We need a clamp half that holds a drone's arm between two hub plates. Two halves close round an 18 mm tube. Take the tube's axis as datum: the plates' inner faces lie 12 mm above and below it, and two M3 bolts pass through plates and clamp 11.5 mm to either side. The bolts pull about 1 kN each and must squeeze the tube, not just the clamp. In flight the tube pushes up or down on the clamp with 168 N. There is 14 mm of room along the tube.

In three of the twelve places, a 2 mm spring pin, 5 mm long, must stand at top centre and reach 2 mm inside the 18 mm circle, to locate the arm. One piece should serve all places. Outdoor use, dry. 2,400 a year.

At 2,400 identical pieces a year a simple moulding tool pays, so this is glass-filled nylon with every feature along the draw. The half is a rounded bar, 31 × 7 mm at the plate, with 1° of draft.

It stops 0.3 mm short of the tube's axis. Two halves leave a 0.6 mm gap, and the bolts close on the tube. The 168 N over 18 × 7 mm is only 1.3 MPa; bolt force governs, at 2,000 / 126 = 16 MPa.

Over the tube the wall is 3 mm. Two blind cores, 3 mm across and 3 mm deep, thin the thicker shoulders beside it. The bolt holes are 3.2 mm at the plate, with a lead-in, and widen toward the split by draft. That leaves about 0.8 mm between hole and bore, the thinnest spot, which the bolt spacing dictates.

Every half has the 2 mm pin hole, so one cavity shape covers all twelve places.

CAD program (build123d, mm):

```python
"""Boom clamp."""

from build123d import *

M3_CLEAR = 3.2
EDGE = 0.3  # lead-in chamfer
DRAFT, PIN_DRAFT = 1, 0.6
SPLIT = 0.6  # left open between two clamp halves, so that the bolts squeeze the tube
HUB_GAP = 24
BOLT_PITCH = 23
CLAMP_T, CLAMP_CORE_D, CLAMP_CORE_Y, CLAMP_CORE_DEPTH = 7, 3, 6, 3
PIN_D = 2
BOOM_D = 18
DOWN = (Align.CENTER, Align.CENTER, Align.MAX)


def clamp_half(bore, height, pitch):
    top = Plane.XY.offset(height / 2)
    with BuildPart() as clamp:
        with BuildSketch(top):
            SlotCenterToCenter(pitch + 1, CLAMP_T, rotation=90)
        extrude(amount=(SPLIT - height) / 2, taper=DRAFT)
        Cylinder(bore / 2, 2 * CLAMP_T, rotation=(0, 90, 0), mode=Mode.SUBTRACT)
        with BuildSketch(top):
            with GridLocations(0, pitch, 1, 2):
                Circle(M3_CLEAR / 2)
        extrude(amount=-height / 2, taper=-PIN_DRAFT, mode=Mode.SUBTRACT)
        with Locations(top), GridLocations(0, pitch, 1, 2):
            Cone(M3_CLEAR / 2 - EDGE, M3_CLEAR / 2 + EDGE, 2 * EDGE, align=DOWN, mode=Mode.SUBTRACT)  # lead-in; at the split the draft has widened the hole
    return clamp.part


with BuildPart() as clamp:
    add(clamp_half(BOOM_D, HUB_GAP, BOLT_PITCH))
    with BuildSketch(Plane.XY.offset(HUB_GAP / 2)):
        with GridLocations(0, 2 * CLAMP_CORE_Y, 1, 2):
            Circle(CLAMP_CORE_D / 2)
    extrude(amount=-CLAMP_CORE_DEPTH, taper=DRAFT, mode=Mode.SUBTRACT)  # for an even wall
    Hole(PIN_D / 2)

result = clamp.part
```
